A robot's wrist gear is driven by a toothed belt, and we need the large pulley, 300 a year. Datum: the front face of the gear's hollow input sleeve, distances forward.

The sleeve is 64 mm outside and 48 mm inside, with six M4 threads on a 56 mm circle; its outside is free for 5 mm behind the face. A tube, 44 mm across, comes through the middle and does not turn with the sleeve. The belt is HTD 5M, 15 mm wide, and runs from 1.5 to 16.5 mm. The motor's pulley has 32 teeth and two flanges, and the reduction must be 1.5. Another pulley turns from 23 mm on, so all of yours, screw heads included, must end before that. Peak torque is 12 N m, in both directions. The room is closed and dry.

A ratio of 1.5 on 32 teeth means 48, or 75.25 mm outside. That is a standard section of toothed aluminium bar. Sawing slices from it saves cutting teeth, and the lathe only has to face and bore them. Such bar has no flanges, but the motor's pulley already guides the belt.

The slice is 22 mm wide. The rear 5 mm are bored to 64 mm and centre on the sleeve, with a small lead-in; about 3.5 mm of metal remain under the tooth roots there. The belt runs in front of that recess. The rest is bored 48 mm, 2 mm clear of the tube all round.

Six M4 screws pass through 17 mm of pulley. At 12 N m each carries about 70 N, which friction holds easily. Their heads end 21 mm in front of the sleeve, 2 mm before the next pulley.

The part in build123d (millimetres):

```python
"""J5 pulley. z = 0 is its rear face, 5 mm behind the sleeve's front face; +Z points forward."""

import math
from collections import namedtuple
from functools import cache
from build123d import *

WAYS = {"+X": (1, 0, 0), "-X": (-1, 0, 0), "+Y": (0, 1, 0), "-Y": (0, -1, 0), "+Z": (0, 0, 1), "-Z": (0, 0, -1)}


def facing(way, x=0, y=0, z=0):
    """A place on a face; its z axis points out of the metal."""
    return Plane((x, y, z), x_dir=(0, 1, 0) if "X" in way else (1, 0, 0), z_dir=WAYS[way]).location


def polar(radius, degrees):
    return radius * math.cos(math.radians(degrees)), radius * math.sin(math.radians(degrees))


def circle_of(count, d, start=0):
    return [polar(d / 2, start + k * 360 / count) for k in range(count)]


Bolts = namedtuple("Bolts", "m length grip points")
Reducer = namedtuple("Reducer", "output_d case length input_d bore case_bolts output_bolts")  # case: (start, (d, length), ...)
PITCH = {3: 0.5, 4: 0.7, 5: 0.8, 6: 1, 8: 1.25, 10: 1.5, 12: 1.75, 16: 2, 20: 2.5}
TAP_DRILL = {3: 2.5, 4: 3.3, 5: 4.2, 6: 5, 8: 6.8, 10: 8.5, 12: 10.2, 16: 14, 20: 17.5}
CLEARANCE = {3: 3.4, 4: 4.5, 5: 5.5, 6: 6.6, 8: 9, 10: 11, 12: 13.5, 16: 17.5, 20: 22}
PLAY = 0.04  # comes off a spigot
BELT_PITCH = 5
J5_PULLEY = 48
J5_REDUCER = Reducer(158, (23, (190 - PLAY, 33)), 55, 64, 48,
                     Bolts(6, 45, 33, circle_of(18, 176, 10)), Bolts(8, 30, 14, circle_of(12, 134, 15)))
PULLEY_BOLTS = Bolts(4, 25, 17, circle_of(6, 56))
Cut = namedtuple("Cut", "kind places d depth above cored fit", defaults=(0, 0, False))


def spread(face, points, z=0):
    return [face * Pos(x, y, z) for x, y in points]


def drilled(face, points, d, depth, above=0):
    return Cut("drill", spread(face, points), d, depth, above)


def cleared_for(face, bolts, d=None):
    """Clearance holes, drilled from the face that the heads bear on."""
    return drilled(face, bolts.points, d or CLEARANCE[bolts.m], bolts.grip + 1)


def pilot_hole(cut):
    """Diameter and full depth of the drilled hole under a feature."""
    if cut.kind == "tap":
        return TAP_DRILL[cut.d], cut.depth + 2 * PITCH[cut.d]
    if cut.kind == "ream":
        return cut.d - (0.5 if cut.d > 13 else 0.2), cut.depth + 1
    return cut.d, cut.depth


def drill_point(d):
    return d / 2 / math.tan(math.radians(59))


LEAD_IN = 0.8


@cache
def cutter(cut):
    """The room that a feature takes, about its own place."""
    with BuildPart() as room:
        if cut.kind in ("flat", "slot"):
            with BuildSketch(Plane.XY.offset(-cut.depth)):
                if cut.kind == "flat":
                    RectangleRounded(*cut.d, 8)
                else:
                    SlotOverall(*cut.d)
            extrude(amount=cut.depth + cut.above)
        elif cut.kind == "groove":
            revolve(half_section(Turned(*(steps(-cut.depth - cut.above, (d, cut.above)) for d in (cut.cored, cut.d)))), Axis.Z)
        else:
            side = [(cut.d, cut.above), (cut.d, -cut.depth)]
            if cut.fit:
                side[:1] = [(cut.d + 2 * LEAD_IN, 0), (cut.d, -LEAD_IN)]
            tip = cut.depth
            if cut.kind in ("drill", "tap", "ream"):
                d, depth = pilot_hole(cut)
                side += [(d, -cut.depth), (d, -depth)] if d != cut.d else []
                tip = depth + drill_point(d)
            revolve(half_section([(0, cut.above), *side, (0, -tip)]), Axis.Z)
    return room.part.solid()


def machine(cuts):
    """Cuts the features out of the part that is being built."""
    batches = [[cut] for cut in cuts if cut.kind in ("flat", "bore", "groove")]
    batches += [[cut for cut in cuts if cut.kind in kinds] for kinds in (("spot", "slot"), ("drill", "tap", "ream"))]
    for batch in filter(None, batches):
        add([cutter(cut._replace(places=None)).moved(place) for cut in batch for place in cut.places], mode=Mode.SUBTRACT)


Turned = namedtuple("Turned", "outside inside")


def steps(z, *lands):
    """The corners (diameter, z) of a stepped shaft or bore: each land is (d, length), or (d, length, end d) for a cone."""
    line = []
    for d, length, *end in lands:
        line += [p for p in ((d, z), (end[0] if end else d, z + length)) if p not in line[-1:]]
        z += length
    return line


def half_section(shape):
    """What is revolved about Z: a Turned, or corners (diameter, z)."""
    loop = shape.outside + shape.inside[::-1] if isinstance(shape, Turned) else shape
    with BuildSketch(Plane.XZ) as half:
        with BuildLine():
            Polyline([(d / 2, z) for d, z in loop], close=True)
        make_face()
    return half.sketch


def outline(*circles):
    """A band drawn anticlockwise round circles (x, y, r); a negative radius is a hollow."""
    tangents = []
    for (x0, y0, r0), (x1, y1, r1) in zip(circles, circles[1:] + circles[:1]):
        normal = math.atan2(y1 - y0, x1 - x0) - math.acos((r0 - r1) / math.hypot(x1 - x0, y1 - y0))
        tangents.append(math.degrees(normal))
    with BuildSketch() as shape:
        with BuildLine():
            for k, (x, y, r) in enumerate(circles):
                arrive, leave = tangents[k - 1], tangents[k]
                sweep_angle = (leave - arrive) % 360 - (360 if r < 0 else 0)
                ThreePointArc(*(Vector(x, y) + polar(r, arrive + sweep_angle * f) for f in (0, 0.5, 1)))
                x1, y1, r1 = circles[(k + 1) % len(circles)]
                Line(Vector(x, y) + polar(r, leave), Vector(x1, y1) + polar(r1, leave))
        make_face()
    return shape.sketch


def round_body(place, line):
    """A solid of revolution through corners (diameter, z)."""
    with BuildPart() as solid:
        revolve(half_section([(0, line[0][1]), *line, (0, line[-1][1])]), Axis.Z)
    return solid.part.solid().moved(place)


def pulley_d(teeth):
    """Outside diameter of an HTD 5M pulley."""
    return round(teeth * BELT_PITCH / math.pi - 1.14, 2)


GROOVE_R, GROOVE_DEPTH, TIP_R, TIP_OFFSET = 1.56, 2.16, 0.48, 2.06  # HTD 5M groove, ISO 13050


def pulley_section(teeth):
    """Round-bottomed grooves whose flanks open by 6 degrees, between rounded tips."""
    rim, step = pulley_d(teeth) / 2, 360 / teeth
    tip = math.degrees(math.asin(TIP_OFFSET / (rim - TIP_R)))
    tooth = [(rim - GROOVE_DEPTH + GROOVE_R, 0, -GROOVE_R), (rim - TIP_R, tip, TIP_R), (rim - TIP_R, step - tip, TIP_R)]
    return outline(*[(*polar(at, k * step + angle), r) for k in range(teeth) for at, angle, r in tooth])


J5_PULLEY_W = 22
J5_PULLEY_BORE = steps(0, (J5_REDUCER.input_d + 1, 0.5, J5_REDUCER.input_d), (J5_REDUCER.input_d, 4.5), (J5_REDUCER.bore, 17))
J5_PULLEY_CUTS = [cleared_for(facing("+Z", z=J5_PULLEY_W), PULLEY_BOLTS)]

section = pulley_section(J5_PULLEY)
with BuildPart() as pulley:
    extrude(section, amount=J5_PULLEY_W, dir=(0, 0, 1))
    add(round_body(Pos(), J5_PULLEY_BORE), mode=Mode.SUBTRACT)
    machine(J5_PULLEY_CUTS)

result = pulley.part
```
